Turning this part sets a pipette's dose: its lower face is the plunger's upper stop, and each millimetre is worth 50 µL. At least 25 µL either way is needed, from above, with a key. Heights are from the frame's top face. The frame has a Ø16 socket 6 mm deep, then an M14x0.75 thread 9.75 mm long. The handle's lip begins 0.3 mm above, 1.5 mm thick with a Ø14.8 hole, under a Ø19.4 mouth. The stop face is nominally at −14 mm, where an acetal stem's Ø12.4 collar meets it with 5 N. The Ø10 stem slides and is guided here. A 13 by 1.5 mm O-ring in the socket must hold the setting. Quantity: 20,000 a year.

The stem is acetal, so I choose PVDF for its guide: two different plastics slide better than one on itself. Slides form the thread and groove, and two pins meet halfway up the 17 mm bore. It is Ø10.3 there and opens slightly to both ends, which gives each pin its draft.

One turn is 0.75 mm, about 38 µL, fine enough to set by hand. A Ø15.7 head limits the range. It has 0.75 mm below it to the socket's floor and 1.05 mm above it to the handle's lip, so the nut gives −38 to +53 µL and cannot be screwed out.

The head's groove is Ø13.5, which leaves 1.25 mm for the 1.5 mm cord. That squeeze gives the drag. Above the head a Ø13.5 neck passes through the lip and carries four notches, 2.5 mm wide and 1.5 mm deep, for the key.

CAD program (CadQuery, mm):

```python
"""Calibration nut. Its origin is the stop face, nominally 14 mm below the frame's top face, with Z up."""

from math import radians, tan
import cadquery as cq

DRAFT = 0.52  # degrees, on long cores
SLOPE = tan(radians(DRAFT))
PLAY = 0.15  # a side, where moulded pieces slide
ROOT = 0.4  # radius in moulded inside corners
SOCKET_D = 16
NUT_THREAD = (14, 0.75, 8.75)
STEM_D = 10
NUT_L, NUT_NOTCH, NUT_HEAD, GROOVE_D, GROOVE_Z, GROOVE_W = 17, (2.5, 1.5), 4.5, 13.5, 11, 2

r, length, head, groove = NUT_THREAD[0] / 2, NUT_THREAD[2], SOCKET_D / 2 - PLAY, GROOVE_D / 2
low, high = GROOVE_Z - GROOVE_W / 2, GROOVE_Z + GROOVE_W / 2
waist, bore = NUT_L / 2, STEM_D / 2 + PLAY

nut = (
    cq.Workplane("XZ")
    .moveTo(bore + waist * SLOPE, 0)
    .lineTo(r - 0.4, 0)
    .lineTo(r, 0.4)
    .lineTo(r, length)
    .lineTo(head, length)
    .lineTo(head, low)
    .lineTo(groove + ROOT, low)
    .tangentArcPoint((-ROOT, ROOT))
    .lineTo(groove, high - ROOT)
    .tangentArcPoint((ROOT, ROOT))
    .lineTo(head, high)
    .lineTo(head, length + NUT_HEAD)
    .lineTo(groove + ROOT, length + NUT_HEAD)
    .tangentArcPoint((-ROOT, ROOT))
    .lineTo(groove, NUT_L)
    .lineTo(bore + waist * SLOPE, NUT_L)
    .lineTo(bore, waist)
    .close()
    .revolve(360, (0, 0, 0), (0, 1, 0))
)

# notches for the service key
notch = cq.Workplane("XY", origin=(0, 0, NUT_L)).box(20, NUT_NOTCH[0], 2 * NUT_NOTCH[1])
for turn in (0, 90):
    nut = nut.cut(notch.rotate((0, 0, 0), (0, 0, 1), turn))

result = nut
```
